Please cover the motor and gear case of a robot's wrist from above and behind. Origin on the wrist axis, x outward along the arm, y up.

Two side plates stand 44 mm apart, with top edges at y 67 and rear edges at x −159. Between them the gear case's flat top is at y 65, from x −43 to 37, with M4 threads at x −22, 17 mm either side of the middle. Behind it the motor's plate, as high as the case, reaches back to x −55. The motor lies at y 43.25: 42 mm in diameter from there to x −109, 40 mm to −139, then 35 mm back to x −155.

On top, in the middle, the cover holds a cable chain's end bracket at x −148 and a rubber foot at x −128, each by an M3 screw from above. No tool can reach a loose nut over the motor. Expect rain, against which the motor itself is sealed (IP65), and knocks. 100 a year.

Sheet metal suits this: one strip bent twice makes top, back and a short floor under the motor's tail. I use 5052, which bends well at an inside radius equal to its 2 mm thickness.

The top is 52 mm wide and lies on the side plates' edges, 4 mm on each, from y 67 to 69; its corners are rounded, so that nothing catches. It narrows at x −153, 2 mm before the bend: back and floor are 43.6 mm wide, 0.2 mm clear on each side. In front the top ends with the gear case at x 37, its upper edge bevelled by 1 mm. A tool head that swings over the wrist passes 78.9 mm from the axis; the bevelled edge reaches 77.8 mm and clears it by about 1 mm, where a square one would leave 0.6 mm and one at x 39 would be struck. The back's inner face is at −157, 2 mm behind the motor. The floor's upper face is at 22, just over 1 mm below the 40 mm body, and it runs forward to −121.

Two M4 screws into the gear case hold it, so it comes off without touching the drive. Under each screw's hole a spacer, 9 mm across and 2 mm thick, is glued to the cover and fills the gap to the case; the screws are 2 mm longer for it. Some rain can enter through that gap, but the motor is sealed against it. For the cable chain and the rubber foot there are 4.2 mm holes for self-clinching M3 nuts: 2 mm sheet is thin for a thread, and a loose nut could not be held. Black anodised.

A top flush with the side plates would not keep knocks on the rubber foot off the motor: the 1.5 mm high nut under the foot would clear the 40 mm body by only 0.25 mm, and a strip screwed down only at x −22 and free for 73 mm from the motor's plate to the foot bends that far under about 3 N. Lying on the side plates, the top leaves 2.25 mm under the nut, and even a 20 mm length of it, across the 44 mm between them, bends only 0.2 mm under 100 N.

The cable chain's end bracket sits 2 mm higher for this, which the chain's links take up. Of the wrist's designer I ask a rubber foot 8 mm high instead of 10, with the seat for its screw 2 mm lower and the screw 2 mm shorter. Its top then stays at y 77, where the tool head comes down on it at the end of its swing.

CAD program (CadQuery, mm):

```python
"""Wrist cover. Origin on the wrist axis; the brief's x is Y here, its y is Z, and X runs across the arm."""

import cadquery as cq

CLEARANCE = {3: 3.4, 4: 4.5, 5: 5.5, 6: 6.6, 8: 9}  # ISO 273, medium
CLINCH_NUTS = {3: (4.2, 6.3, 1.5), 5: (6.4, 8.7, 2), 6: (8.7, 11, 4)}  # self-clinching: shank, body, height

SHEET_T = 2
SHEET_R = 2
WRIST_W = 44
WRIST_TOP = 67
WRIST_REAR = -159
CASE_SPAN = (-43, 37)
COVER_SCREWS = [(-22, -17), (-22, 17)]
CARRIER_SCREW_X = -148
COVER_BUMPER_X = -128
COVER_W = WRIST_W - 0.4
COVER_TOP = WRIST_TOP + SHEET_T  # the top lies on the side plates' edges, which carry the rubber foot
COVER_TOP_W, COVER_TOP_SPAN = WRIST_W + 8, (WRIST_REAR + 6, CASE_SPAN[1])  # the wide part ends 2 before the bend
COVER_BEVEL = [(CASE_SPAN[1] - 2, COVER_TOP + 1), (CASE_SPAN[1] + 1, COVER_TOP - 2), (CASE_SPAN[1] + 1, COVER_TOP + 1)]  # takes 1 mm off the front edge, which a tool head swings past
COVER_SECTION = [
    (CASE_SPAN[1], COVER_TOP),
    (WRIST_REAR, COVER_TOP),
    (WRIST_REAR, 20),
    (WRIST_REAR + 38, 20),
    (WRIST_REAR + 38, 20 + SHEET_T),
    (WRIST_REAR + SHEET_T, 20 + SHEET_T),
    (WRIST_REAR + SHEET_T, WRIST_TOP),
    (CASE_SPAN[1], WRIST_TOP),
]

# the bent sheet: inside of the bends, then outside
inner_bends = cq.selectors.BoxSelector(
    (-1, WRIST_REAR + SHEET_T - 0.5, 20 + SHEET_T - 0.5),
    (1, WRIST_REAR + SHEET_T + 0.5, WRIST_TOP + 0.5),
)
folded = (
    cq.Workplane("YZ")
    .polyline(COVER_SECTION)
    .close()
    .extrude(COVER_W / 2, both=True)
    .edges(inner_bends)
    .fillet(SHEET_R)
    .edges("|X and <Y")
    .fillet(SHEET_R + SHEET_T)
)

top = (
    cq.Workplane("XY", origin=(0, sum(COVER_TOP_SPAN) / 2, WRIST_TOP))
    .rect(COVER_TOP_W, COVER_TOP_SPAN[1] - COVER_TOP_SPAN[0])
    .extrude(SHEET_T)
    .edges("|Z")
    .fillet(3)
)

bevel = cq.Workplane("YZ").polyline(COVER_BEVEL).close().extrude(COVER_TOP_W, both=True)

cover = (
    folded.union(top)
    .cut(bevel)
    .faces(">Z")
    .workplane(origin=(0, 0, COVER_TOP))
    .pushPoints([(z, x) for x, z in COVER_SCREWS])
    .hole(CLEARANCE[4], SHEET_T)  # a 2 mm spacer is glued under each
    .faces(">Z")
    .workplane(origin=(0, 0, COVER_TOP))
    .pushPoints([(0, x) for x in (CARRIER_SCREW_X, COVER_BUMPER_X)])
    .hole(CLINCH_NUTS[3][0], SHEET_T)
)

result = cover
```
